When a driver rolls onto a parking lift, this part at the deck's far end tells him to stop and holds the tyre if he does not. Two M16 bolts, 125 mm to each side of the centreline of a 475 mm wide deck, pass through it and the deck into the beam below, and the deck ends 32 mm beyond the bolts; tyres have a radius of 300 to 350 mm and may cover anything from 142 mm on one side of the centreline to 182 mm on the other. A 3500 kg car pushing with a fifth of its weight puts 3.4 kN on each of the two stops, so 800 are needed yearly, for wet and salty use.

An angle with its foot under the bolt heads and its upright beyond them is the simplest stop. It is laser-cut from 6 mm S355MC, a grade that takes the fold's 6 mm inner radius without cracking, folded once and powder-coated.

The upright is 105 mm high, about a third of a tyre's radius, so a driver feels it clearly. Pushed at the top, it bends at the fold, and most where the fold meets the foot: 3.4 kN × 102 mm / (385 × 6² / 6 mm³) = 150 MPa, well below yield.

Its 385 mm width covers the whole tyre range, and 40 mm radii take the corners off the top edge. The 97 mm foot points toward the car. Even a 300 mm tyre touches the deck about 228 mm from the upright, so it rests clear of the foot. The 17.5 mm holes lie 40 mm from the upright's outer face.

The model, in OpenSCAD:

```openscad
// Tyre stop.

$fn = 96;

COLUMN_X = 2068;
PLATFORM_Y = 705;
BOLT_Y = [PLATFORM_Y - 125, PLATFORM_Y + 125];
BOLT_HOLE = 17.5;
STOP_L = 385;
STOP_FOOT = 97;
STOP_H = 105;
STOP_T = 6;
STOP_X = 2108;
STOP_R = 40;

bend = 2 * STOP_T; // outer radius of the bend; the inner one is STOP_T
eps = 0.01;

// points of an arc about c, from angle a to angle b
function arc(c, r, a, b, n = $fn / 4) =
    [for (i = [0 : n]) let (t = a + (b - a) * i / n) c + r * [cos(t), sin(t)]];

// section of the bent plate, x across and z up; the outline trims its top
module section() {
    polygon(concat(
        [[-STOP_FOOT, 0]],
        arc([-bend, bend], bend, -90, 0),
        [[0, STOP_H + eps], [-STOP_T, STOP_H + eps]],
        arc([-bend, bend], bend - STOP_T, 0, -90),
        [[-STOP_FOOT, STOP_T]]
    ));
}

// outline seen along x, with the top corners rounded
module outline() {
    hull() {
        translate([-STOP_L / 2, -eps])
            square([STOP_L, STOP_H - STOP_R]);
        for (side = [-1, 1])
            translate([side * (STOP_L / 2 - STOP_R), STOP_H - STOP_R])
                circle(r = STOP_R);
    }
}

module stop() {
    intersection() {
        rotate([90, 0, 0])
            linear_extrude(height = STOP_L + 2 * eps, center = true)
                section();
        translate([-STOP_FOOT - eps, 0, 0])
            rotate([90, 0, 90])
                linear_extrude(height = STOP_FOOT + 2 * eps)
                    outline();
    }
}

module bolt_holes() {
    for (y = BOLT_Y)
        translate([COLUMN_X - STOP_X, y - PLATFORM_Y, 0])
            cylinder(d = BOLT_HOLE, h = 20, center = true);
}

difference() {
    stop();
    bolt_holes();
}
```
